A hospital cart's frame begins with a square ring, 650 mm outside, made of four identical sides. That makes 1,200 sides a year. Heights are from the ring's underside, which is 410 mm above the floor so that a robot can pass.

- Two opposite sides rest on 40 × 40 mm steel legs, centred 250 mm each way from mid-length and flush with the outside.
- The other two carry the load. Tray supports, 20 mm high, and a 40 mm high beam meet their inner faces with tops at 80 mm. Two 25 × 50 mm uprights stand against the same faces from 15 mm up.
- The tray's cover panels begin at 80.5 mm.
- Worst load on a side: 1,150 N down at the middle of a 610 mm span.
- The finished frame is steel, joined hot and then coated in an oven, and its corners must look closed.

Four like sides with closed corners call for mitred tube. I saw 40 × 80 × 1.5 mm S235 rectangular tube at 45° at both ends: 650 mm long outside, 570 mm inside. The joints weld all round and leave no open ends. The beads on top are then ground flush, since the cover panels begin only 0.5 mm above and cross the joints at the corners.

The 80 mm depth puts the ring's top level with the tray supports and the beam, and gives the uprights 65 mm of height to weld to. The 40 mm width matches the legs.

A thin wall is enough. At mid-span 1,150 × 610 / 4 gives 175 N m, and the tube's section modulus is about 7,250 mm³: 24 MPa, a tenth of the yield.

Closed tube would trap hot air during welding and in the oven, so two 4 mm vents are drilled in the underside, 250 mm each way from the middle. On the sides with legs they open into the legs.

The part in OpenSCAD (millimetres):

```openscad
// Cart apron, one side of the ring. It lies along z with y up, and the ring's underside is at y = -40.
// Mitred at both ends; +x is its outside.

$fn = 96;

CART_SIDE = 650;
APRON_WALL = 1.5;
VENT_D = 4;
APRON = [40, 80];
LEG_Y = 250;
eps = 0.1;

module rounded_rectangle(size, r) {
    offset(r = r)
        square([size[0] - 2 * r, size[1] - 2 * r], center = true);
}

module box_tube(section, length, wall) {
    linear_extrude(height = length, center = true)
        difference() {
            rounded_rectangle(section, 2 * wall);
            rounded_rectangle([section[0] - 2 * wall, section[1] - 2 * wall], wall);
        }
}

// The room between the two mitres, longest on the outside
module mitred_envelope() {
    x = APRON[0] / 2 + 1;
    inner = CART_SIDE / 2 - APRON[0] / 2 - x;
    outer = CART_SIDE / 2 - APRON[0] / 2 + x;
    rotate([90, 0, 0])
        linear_extrude(height = APRON[1] + 2, center = true)
            polygon([[-x, -inner], [x, -outer], [x, outer], [-x, inner]]);
}

module apron_vents() {
    for (z = [-LEG_Y, LEG_Y])
        translate([0, -APRON[1] / 2 - eps, z])
            rotate([-90, 0, 0])
                cylinder(d = VENT_D, h = APRON_WALL + 2 * eps);
}

module apron() {
    difference() {
        intersection() {
            box_tube(APRON, CART_SIDE + APRON[0], APRON_WALL);
            mitred_envelope();
        }
        apron_vents();
    }
}

apron();
```
